Between a toy-size gear motor and its wheel, 16,000 times a year, a coupling must carry up to 0.078 N·m in both directions without backlash. With the gearbox's face as z = 0, the nylon shaft is 5.4 mm across with two flats 3.6 mm apart from z = 1.1 to its end at z = 9, a fixed 7.2 mm boss reaches z = 0.8, and a fixed plate with an 11 mm hole lies from z = 0 to 2; the wheel's hub must stop at z = 10.5 and has a hexagon socket 6.8 mm across flats, 10.3 mm deep and narrowing at 0.6° a side. A 2.5 mm screw along the axis draws the wheel toward the shaft's end, and the wheel's load, up to 25.5 N, acts at z = 18.5.

Backlash is the difficulty: a moulded socket needs play to go on, and play lets reversals work the screw loose. I leave 0.1 mm across the flats in both joints and fill it with pairs of small crush ribs, each 0.1 mm tight, which deform as the parts are pressed together. PA6 is tough enough for that, and is injection moulded.

The socket is 7.7 mm deep and bottoms on the shaft's end, so the coupling starts at z = 1.3, clear of the fixed boss. Its body is 9.5 mm across, at least 0.75 mm clear of the plate's hole all round, with at least 1.8 mm of wall round the socket behind its chamfered mouth.

The shoulder at z = 10.5 stops the wheel. From it a 6.7 mm hexagon runs 7.5 mm into the hub, with the socket's own 0.6° taper. The screw's hole is 2.8 mm, so the thread bites only in the shaft. The mould parts at the shoulder.

The part in FreeCAD (millimetres):

```python
"""Coupling. Here z = 0 is its own mouth, 1.3 mm out from the gearbox's face. Socket for the TT motor's shaft at z = 0, hexagon for the wheel above. Both are pressed in on ribs and have no backlash."""

import FreeCAD as App
import Part
from FreeCAD import Vector
from math import cos, radians, sin, tan

WIDTH = 140
WHEEL_W = 27
TRACK = WIDTH - WHEEL_W
DRAFT, LEAST_DRAFT = 1, 0.6  # degrees: on the body and in the screw's hole, and on the hexagon; the shaft's socket is straight
SHEET = 2
DECK_W = 80
HUB_OUT = 8
LEAD_IN = 0.3
SHAFT_D = 5.4
SHAFT_FLATS = 3.6
SHAFT_OUT = 9
COUPLING_D, HEXAGON, HEXAGON_L, SOCKET_L = 9.5, 6.7, 7.5, 7.7
CLOSE, COUPLING_PRESS, SOCKET_RIBS, HEXAGON_RIBS = 0.1, 0.2, 2.6, 2.8  # play across its flats, which pairs of crush ribs so far apart take up
HUB_SCREW_HOLE = 2.8
RIB_RAMP_L = 1.2


def lean(height, angle=DRAFT):
    """How far a drafted wall of that height stands back."""
    return height * tan(radians(angle))


def post(d, start, end, draft=DRAFT):
    """A drafted round on the z axis that is d across at start and narrows toward end."""
    height = abs(end - start)
    return Part.makeCone(d / 2, d / 2 - lean(height, draft), height, Vector(0, 0, start), Vector(0, 0, end - start))


def flatted(d, flats, length):
    """A round with two flats, which face along x: the shaft's socket."""
    slab = Part.makeBox(flats, d + 1, length, Vector(-flats / 2, -(d + 1) / 2, 0))
    return Part.makeCylinder(d / 2, length).common(slab)


def hexagon_corners(flats, z):
    """The corners of a hexagon that is flats across, the first one on +x."""
    r = flats / 2 / cos(radians(30))
    return [Vector(r * cos(radians(a)), r * sin(radians(a)), z) for a in range(0, 360, 60)]


def drafted_hexagon(flats, start, length, draft):
    """A hexagonal post that is flats across at start and narrows upward."""
    low = hexagon_corners(flats, start)
    high = hexagon_corners(flats - 2 * lean(length, draft), start + length)
    outlines = [low[::-1], high]
    for i in range(6):
        j = (i + 1) % 6
        outlines.append([low[i], low[j], high[j], high[i]])
    faces = [Part.Face(Part.makePolygon(points + points[:1])) for points in outlines]
    solid = Part.Solid(Part.Shell(faces))
    if solid.Volume < 0:
        solid.reverse()
    return solid


def crush_rib(height, length, ramp, draft=0):
    """A ridge on the face x = 0, which runs along z and ramps down at its far end."""
    sunk = height / 2
    sections = []
    for z, crest in ((0, height), (length - ramp, height), (length, -sunk / 2)):
        x = -lean(z, draft)
        points = [Vector(x - sunk, -crest - sunk, z), Vector(x + crest, 0, z), Vector(x - sunk, crest + sunk, z)]
        sections.append(Part.makePolygon(points + points[:1]))
    return Part.makeLoft(sections, True, True)


COUPLING_Z = SHAFT_OUT - SOCKET_L  # from the gearbox's face
COUPLING_L = (TRACK - DECK_W) / 2 + SHEET - HUB_OUT - COUPLING_Z  # to the shoulder that the wheel stops on

rib = (CLOSE + COUPLING_PRESS) / 2
in_socket = crush_rib(rib, SOCKET_L - LEAD_IN, RIB_RAMP_L).rotated(Vector(0, 0, 0), Vector(0, 1, 0), 180)
on_hexagon = crush_rib(rib, HEXAGON_L - LEAD_IN, RIB_RAMP_L, LEAST_DRAFT)

coupling = post(COUPLING_D, COUPLING_L, 0)
coupling = coupling.fuse(drafted_hexagon(HEXAGON, COUPLING_L, HEXAGON_L, LEAST_DRAFT)).removeSplitter()
top = max(coupling.Faces, key=lambda f: f.CenterOfMass.z)
coupling = coupling.makeChamfer(LEAD_IN, top.Edges)
coupling = coupling.cut(flatted(SHAFT_D + CLOSE, SHAFT_FLATS + CLOSE, SOCKET_L))
mouth = min(coupling.Faces, key=lambda f: f.CenterOfMass.z)
coupling = coupling.makeChamfer(LEAD_IN, mouth.Edges)
coupling = coupling.cut(post(HUB_SCREW_HOLE, SOCKET_L, COUPLING_L + HEXAGON_L, -DRAFT))

ribs = []
for angle in (0, 180):
    for y in (-SOCKET_RIBS / 2, SOCKET_RIBS / 2):
        placed = in_socket.translated(Vector((SHAFT_FLATS + CLOSE) / 2, y, SOCKET_L))
        ribs.append(placed.rotated(Vector(0, 0, 0), Vector(0, 0, 1), angle))
for angle in (30, 150, 270):
    for y in (-HEXAGON_RIBS / 2, HEXAGON_RIBS / 2):
        placed = on_hexagon.translated(Vector(HEXAGON / 2, y, COUPLING_L))
        ribs.append(placed.rotated(Vector(0, 0, 0), Vector(0, 0, 1), angle))

result = coupling.multiFuse(ribs).removeSplitter()
Part.show(result)
```
